Four of these carry the two 10 mm carbon rails from which a drone's 5 kg payload hangs, so 600 are needed a year. Measured from the rail's axis, the battery box's 2 mm side panel has its outer face 5 mm inboard and its lower edge 14 mm up, and behind it, 19.2 mm up, a bar offers a single M3 thread for each hanger. Landings reach 2 g, the rail must not slide or be drilled, and payload clamps need the rail free on either side.

Each hanger takes a quarter of the payload: 5 x 9.81 x 2 / 4 = 25 N at 2 g. That pulls only 3 mm outside the middle of the 4 mm thick stem, and even at the screw hole the stress is near 12 MPa. The hanger can therefore be just 6 mm wide, which leaves the rail free for clamps.

With one screw it could swing round. A small ledge reaches under the panel's lower edge and stops that; a relief in its corner keeps the panel's edge from riding on a radius.

The rail sits in a 10.05 mm bore in a ring 16 mm across. Below, a 1.7 mm slit and an M3 screw 12.5 mm under the axis close the ring on the tube, so it is held without a hole. Everything except the two screw holes is one flat profile, milled from 6061 from one side, then faced to thickness and cross-drilled.

The part in build123d (millimetres):

```python
"""Rail hanger. Drawn flat about the rail's axis: x outward, y up."""

from build123d import *

SHEET = 2
M3 = 3
M3_CLEAR = 3.2
BOX_W = 140
BOX_LOW = 264
BOX_TOP = 370
BAR, BAR_IN = 6.35, 2
BAR_Z = (BOX_LOW + BAR_IN + BAR / 2, BOX_TOP - BAR_IN - BAR / 2)
RAIL_D = 10
RAIL_X = 75
RAIL_Z = 250
HANGER_T, HANGER_D, HANGER_STEM, HANGER_EAR, HANGER_SLIT = 6, 16, 4, (10, 17, 12.5), 1.7


def at(x, y, z, way=(0, 0, 1)):
    """A place whose z axis points that way."""
    return Plane((x, y, z), z_dir=way).location


LEFT = (-1, 0, 0)
RIGHT = (1, 0, 0)


def bore(place, diameter, depth):
    """A flat-bottomed hole below that place, as a solid to take away."""
    return place * Solid.make_cylinder(diameter / 2, depth, Plane((0, 0, -depth)))


wall, ledge, top = BOX_W / 2 - RAIL_X, BOX_LOW - RAIL_Z, BAR_Z[0] + 5 - RAIL_Z
with BuildPart() as hanger:
    with BuildSketch():
        Circle(HANGER_D / 2)
        Polygon((wall - SHEET, 0), (wall + HANGER_STEM + 4, 0), (wall + HANGER_STEM, ledge), (wall + HANGER_STEM, top), (wall, top), (wall, ledge), (wall - SHEET, ledge), align=None)
        RectangleRounded(HANGER_EAR[0], HANGER_EAR[1], 1.5, align=(Align.CENTER, Align.MAX))
        with Locations((wall - 0.6, ledge + 0.6)):  # relief for the side panel's edge
            Circle(0.9, mode=Mode.SUBTRACT)
        Circle((RAIL_D + 0.05) / 2, mode=Mode.SUBTRACT)
        Rectangle(HANGER_SLIT, HANGER_EAR[1], align=(Align.CENTER, Align.MAX), mode=Mode.SUBTRACT)
    extrude(amount=HANGER_T / 2, both=True)
    add(bore(at(HANGER_D, BAR_Z[0] - RAIL_Z, 0, RIGHT), M3_CLEAR, 2 * HANGER_D), mode=Mode.SUBTRACT)
    add([bore(at(HANGER_D, -HANGER_EAR[2], 0, RIGHT), M3_CLEAR, HANGER_D), bore(at(-HANGER_D, -HANGER_EAR[2], 0, LEFT), M3, HANGER_D)], mode=Mode.SUBTRACT)

result = hanger.part
```
